Between a worm stage and the wheel axle of a small toy's gearbox, one intermediate gear must slow the drive 2:1 and then 2.5:1. It turns freely on a fixed 2 mm steel pin between a boss face at 0 and a lid face at 7.3 mm.

It is driven by a 12-tooth pinion, module 0.5, 20 degrees, profile shift +0.3, on a centre 9.0 mm away, with teeth from -0.55 to 3.55 mm. It drives a 30-tooth gear, shift -0.3, on a centre 10.5 mm away, from 3.95 to 6.95 mm. The housing leaves 6.8 mm round the pin. At a stalled wheel the output mesh carries 12 N and the input mesh 6 N; free speed is about 310 rpm, in light grease. 120,000 are needed a year, two for each toy.

The ratios and centres give 24 teeth on the input side and 12 on the output side, all at module 0.5. I mould both as one piece in acetal, which runs on a steel pin with little grease and needs no bush.

Twelve teeth would be undercut, so the pinion is shifted by +0.3, and the 24-tooth wheel by -0.3 to match its mate; both centres stay standard. The wheel is 3 mm wide and the pinion 3.6 mm, so it covers the driven gear, all but 0.15 mm when it rests on the boss. With a radius of 0.15 mm at the tooth roots, 12 N on the other 2.85 mm gives a root stress of about 30 MPa, which acetal bears. At sharp corners it would be about 38 MPa before the corner multiplies it, and acetal cracks from such notches, so both sets of teeth have the radius. It ends 0.15 mm above the root circle, and contact starts 0.3 mm or more above it, so the mating teeth run clear.

The bore is 2.15 mm and leaves 1.45 mm of wall under the pinion's teeth. A collar of 3.6 mm diameter stands out 0.2 mm at each end, so only a small ring rubs. Overall length is 7.0 mm, which leaves 0.3 mm of end play.

The model, in build123d:

```python
"""Idler gear. z = 0 is the 24-tooth wheel's face toward the boss, 0.35 mm from the boss face when the end play is shared equally. IDLER_X and OUTPUT_X count from the middle of the toy."""

import math
from build123d import *

MODULE, PRESSURE_ANGLE, BACKLASH, SHIFT = 0.5, 20, 0.05, 0.3  # backlash: taken off each gear's teeth
PINION_TEETH = 12
IDLER_TEETH = 24
ROOT_ROUND = 0.15  # radius at the foot of each tooth; acetal cracks from sharp corners
RUNNING_D = 2.15
GEAR_W = 3
COLLAR_D = 3.6
COLLAR_H = 0.2
IDLER_X = 21.4
OUTPUT_X = 25


def level(z):
    return Plane.XY.offset(z)


def rounds(plane, places, d, height, draft=0, mode=Mode.ADD):
    """Feature: bosses or holes of diameter d at the plane. Draft narrows them away from it."""
    axes = [Plane(plane.from_local_coords(place), plane.x_dir, plane.z_dir * math.copysign(1, height)) for place in places]
    far = d / 2 - abs(height) * math.tan(math.radians(draft))
    return add([Solid.make_cone(d / 2, far, abs(height), axis) if draft else Solid.make_cylinder(d / 2, abs(height), axis) for axis in axes], mode=mode)


def lead_in(plane, places, d, way, size=0.3):
    """Feature: a chamfer at the mouth of holes that run along way."""
    rounds(plane, places, d + 2 * size, math.copysign(size + 0.1, way), 45, Mode.SUBTRACT)


def gear_outline(teeth, shift):
    """Involute teeth with rounded roots, the first on +x."""
    angle, pitch_r = math.radians(PRESSURE_ANGLE), MODULE * teeth / 2
    base_r, root_r, tip_r = pitch_r * math.cos(angle), pitch_r - MODULE * (1.25 - shift), pitch_r + MODULE * (1 + shift)
    involute = lambda r: math.tan(a := math.acos(min(base_r / r, 1))) - a
    half_tooth = lambda r: (MODULE * (math.pi / 2 + 2 * shift * math.tan(angle)) - BACKLASH) / (2 * pitch_r) + involute(pitch_r) - involute(r)
    # Each round touches the root circle and the flank, which is radial below the base circle
    centre_r = root_r + ROOT_ROUND
    turn = math.asin(ROOT_ROUND / centre_r)
    foot_r = centre_r * math.cos(turn)
    dip_r = centre_r * math.cos(turn / 2) - math.sqrt(ROOT_ROUND**2 - (centre_r * math.sin(turn / 2)) ** 2)  # halfway round
    start, end = half_tooth(root_r), half_tooth(root_r) + turn
    radii = [foot_r + (tip_r - foot_r) * k / 12 for k in range(13)]
    at = lambda r, a: (r * math.cos(a), r * math.sin(a))
    edges = []
    for k in range(teeth):
        middle, step = 2 * math.pi * k / teeth, 2 * math.pi / teeth
        rising, falling = ([at(r, middle + way * half_tooth(r)) for r in radii] for way in (-1, 1))
        edges += [Edge.make_spline(rising), Edge.make_three_point_arc(rising[-1], at(tip_r, middle), falling[-1]), Edge.make_spline(falling[::-1]),
                  Edge.make_three_point_arc(falling[0], at(dip_r, middle + start + turn / 2), at(root_r, middle + end)),
                  Edge.make_three_point_arc(at(root_r, middle + end), at(root_r, middle + step / 2), at(root_r, middle + step - end)),
                  Edge.make_three_point_arc(at(root_r, middle + step - end), at(dip_r, middle + step - start - turn / 2), at(foot_r, middle + step - start))]
    return Face(Wire(edges))


teeth = IDLER_TEETH
shift = -SHIFT
length = OUTPUT_X + GEAR_W - IDLER_X
bore = RUNNING_D

with BuildPart() as wheel:
    extrude(gear_outline(teeth, shift), GEAR_W, dir=(0, 0, 1))
    if length > GEAR_W:
        extrude(gear_outline(PINION_TEETH, SHIFT).moved(Pos(0, 0, GEAR_W)), length - GEAR_W, dir=(0, 0, 1))
    rounds(level(-COLLAR_H), [(0, 0)], COLLAR_D, length + 2 * COLLAR_H)
    rounds(level(-COLLAR_H), [(0, 0)], bore, length + 2 * COLLAR_H, mode=Mode.SUBTRACT)
    for z, way in ((-COLLAR_H, 1), (length + COLLAR_H, -1)):
        lead_in(level(z), [(0, 0)], bore, way)

result = wheel.part
```
